The shaft carries torque from a drive lever to the knife arm of a tape shear, 24.3 N m at the rated cut, while rocking through 10.7°. Measured along its axis from the lever's middle, the lever's hub spans -5.5 to 5.5 mm and the arm's hub 23.5 to 33; both have 10 mm square bores with 1.5 mm corners, and must keep their angle to each other without backlash. Lined bushes support it: 8 mm bore from -12.5 to -6.5, 13 mm bore from 7 to 22. A spring-loaded button presses on the end at -13 with 38 N, and the shaft must slide 0.3 mm under it. The 8 mm bush takes about 680 N. There is no oiling, and 300 are needed yearly.

Torque sets the section. A 10 mm square under 24.3 N m sees 24,300 / (0.208 × 10³) = 117 MPa, comfortable for quenched and tempered 42CrMo4.

The shaft is turned, both squares are milled in line, and journals and flats are ground. Journals of 12.97 and 7.97 mm leave running play, and their ground surface suits the dry bushes. The squares measure 10.015 mm across flats, a light press in the hubs that takes out backlash. Their corners are rounded to 2 mm against the hubs' 1.5 mm, so only the flats bear and the flats alone set the angle.

The 13 mm journal between the squares leaves a shoulder at each end, against which lever and arm are pressed. The lever passes over the 8 mm end. Nothing else holds the shaft along its axis, so it can slide under the button. A shallow groove lets the grinding wheel run out beside the small journal.

The part in CadQuery (millimetres):

```python
"""Rocker shaft. Lever and arm are pressed on its squares up to their shoulders; it floats along its axis under the spring-loaded button.
z = 0 is the lever's middle and z points to the button, against the brief's measure: the arm lies at negative z."""

import cadquery as cq

LEAD_IN = 0.3  # the lever's square starts this far below its flats
PRESS_LEAD_IN = 0.5
RUN = 0.03  # play of running fits, taken off the shaft
RUN_OUT_W, RUN_OUT_DEPTH = 1, 0.2  # groove for the grinding wheel at a shoulder
CUT_Y = 35.5
SHAFT_D, SHAFT_SMALL_D, SHAFT_END_Y = 13, 8, -13
SQUARE = 10
SQUARE_ROOT_R = 0.5
SQUARE_PRESS, SHAFT_CORNER_R = 0.015, 2  # the shaft's ground flats leave no backlash, and its corners stand clear
LEVER_HUB_W = 11
UPPER_KNIFE_T = 2.5
ARM_HUB_T = 9.5
ARM_Y = CUT_Y - UPPER_KNIFE_T


def shaft_profile():
    """Diameters along z, from the end under the thrust button to the arm."""
    small, main = SHAFT_SMALL_D - RUN, SHAFT_D - RUN
    end, hub, lead = -SHAFT_END_Y, LEVER_HUB_W / 2, SQUARE - 2 * LEAD_IN
    return [(SHAFT_SMALL_D - 1, end), (small, end - 0.5), (small, hub), (lead, hub), (main, hub - (main - lead) / 2), (main, -ARM_Y)]


SHAFT_SHOULDERS = (-LEVER_HUB_W / 2, ARM_HUB_T - ARM_Y)  # of the lever and of the arm


def closed(profile):
    """A profile with both its ends led to the axis."""
    return [(0, profile[0][1]), *profile, (0, profile[-1][1])]


def round_square():
    """What is milled from round a square, from its shoulder at z = 0 upward."""
    square = (
        cq.Workplane("XY")
        .rect(SQUARE + SQUARE_PRESS, SQUARE + SQUARE_PRESS)
        .extrude(LEVER_HUB_W)
        .edges("|Z")
        .fillet(SHAFT_CORNER_R + SQUARE_PRESS / 2)
    )
    inside = cq.selectors.BoxSelector((-SQUARE, -SQUARE, -1), (SQUARE, SQUARE, 1), boundingbox=True)
    return (
        cq.Workplane("XY")
        .circle(SHAFT_D)
        .extrude(LEVER_HUB_W)
        .cut(square)
        .faces("<Z")
        .edges(inside)
        .fillet(SQUARE_ROOT_R)
    )


run_out = (
    cq.Workplane("XY", origin=(0, 0, LEVER_HUB_W / 2))
    .circle(SHAFT_D / 2)
    .circle(SHAFT_SMALL_D / 2 - RUN_OUT_DEPTH)
    .extrude(RUN_OUT_W)
)
lever_shoulder, arm_shoulder = SHAFT_SHOULDERS

result = (
    cq.Workplane("XZ")
    .polyline([(d / 2, z) for d, z in closed(shaft_profile())])
    .close()
    .revolve(360, (0, 0, 0), (0, 1, 0))
    .cut(run_out)
    .cut(round_square().translate((0, 0, lever_shoulder)))
    .cut(round_square().mirror("XY").translate((0, 0, arm_shoulder)))
    .faces("<Z")
    .edges()
    .chamfer(PRESS_LEAD_IN)
)
```
